A gauge head's slide moves 25 mm up and down. One piece on its underside must do two jobs: stop it at the bottom and close the bore that holds its spring. Heights are from the slide's underside with the slide raised.

- The slide has an M10 thread, 10.5 mm deep, which opens into the 8.5 mm spring bore.
- The spring is 104 mm long when free, at 0.1 N/mm. Its upper end bears at +77, and it needs a preload of 3.5 N.
- A fixed block has its top at -53, with an 8.5 mm bore in line. In that bore a set screw's end waits at -84.
- Fingers are near, so the rod must never leave the bore.
- A jam could put 121 N on it. The gauge's body, 18 mm across, is 24 mm away, axis to axis.

Two a year, fitted from below with a spanner.

The stop sets the length: with 25 mm of travel to a screw at -84, the rod ends at -59. Raised, it is still 6 mm inside the block, so no gap opens for a finger. At 8 mm it has 0.25 mm a side in the bore, and 121 N gives only 2.4 MPa.

The spring sets the other end. A preload of 3.5 N shortens it by 35 mm to 69, so its seat belongs at 77 - 69 = 8 mm. The M10 plug is therefore 8 mm tall, and its flat top is the seat. A 2.5 mm relief under the thread lets the collar pull up flat against the slide.

That collar is a hexagon, 12 mm across flats and 3 mm thick: enough for a spanner and well clear of the gauge.

It is turned in one piece from stainless 303, which cuts easily and needs no plating to rub off in the bore; the flats are milled.

The model, in FreeCAD:

```python
"""Stop rod. Shuts the slide's bore under the spring; its collar's upper face lies at z = 0."""

import math

import FreeCAD as App
import Part
from FreeCAD import Vector

DECK_Z = 655
POST_L = 128
RING_Z = DECK_Z + POST_L
TRACK_T = 3
TRACK_DROP = 10
TRACK_Z = RING_Z - TRACK_DROP - TRACK_T
SLIDE_LOW = 843
HEEL_H = 20
STOP_D = 8
STOP_AF = 12
STOP_COLLAR = 3
STOP_PLUG = (10, 8)
STOP_DIP = 6


def outline(points):
    return Part.Face(Part.makePolygon(points + points[:1]))


def spin(points):
    """Revolves (radius, height) points about z."""
    # starting on +y keeps the seam clear of the hexagon's corners
    profile = outline([Vector(0, r, z) for r, z in points])
    return profile.revolve(Vector(0, 0, 0), Vector(0, 0, 1), 360)


def hexagon(af, z0, z1):
    radius = af / 2 / math.cos(math.radians(30))
    angles = [math.radians(60 * k) for k in range(6)]
    profile = outline([Vector(radius * math.cos(a), radius * math.sin(a), z0) for a in angles])
    return profile.extrude(Vector(0, 0, z1 - z0))


def stepped(start, steps, edge=0.5):
    """A shaft from (diameter, where it ends) pairs, with a chamfer on each outside corner."""
    points, z, sizes = [(0, start)], start, [0] + [d for d, _ in steps] + [0]
    for (d, end), before, after in zip(steps, sizes, sizes[2:]):
        first, last = [min(edge, (d - other) / 2) for other in (before, after)]
        points += [(d / 2 - first, z), (d / 2, z + first)] if first > 0 else [(d / 2, z)]
        points += [(d / 2, end - last), (d / 2 - last, end)] if last > 0 else [(d / 2, end)]
        z = end
    return [p for k, p in enumerate(points) if p != points[k - 1]] + [(0, z)]


STOP_NECK = (7.7, 2.5)
STOP_TAIL = SLIDE_LOW - TRACK_Z - HEEL_H + STOP_DIP
STOP_SHAPE = stepped(-STOP_TAIL, [(STOP_D, -STOP_COLLAR), (STOP_AF + 2, 0), STOP_NECK, STOP_PLUG], 0.8)

rod = spin(STOP_SHAPE).common(hexagon(STOP_AF, -STOP_TAIL, STOP_PLUG[1]))

result = rod
Part.show(result)
```
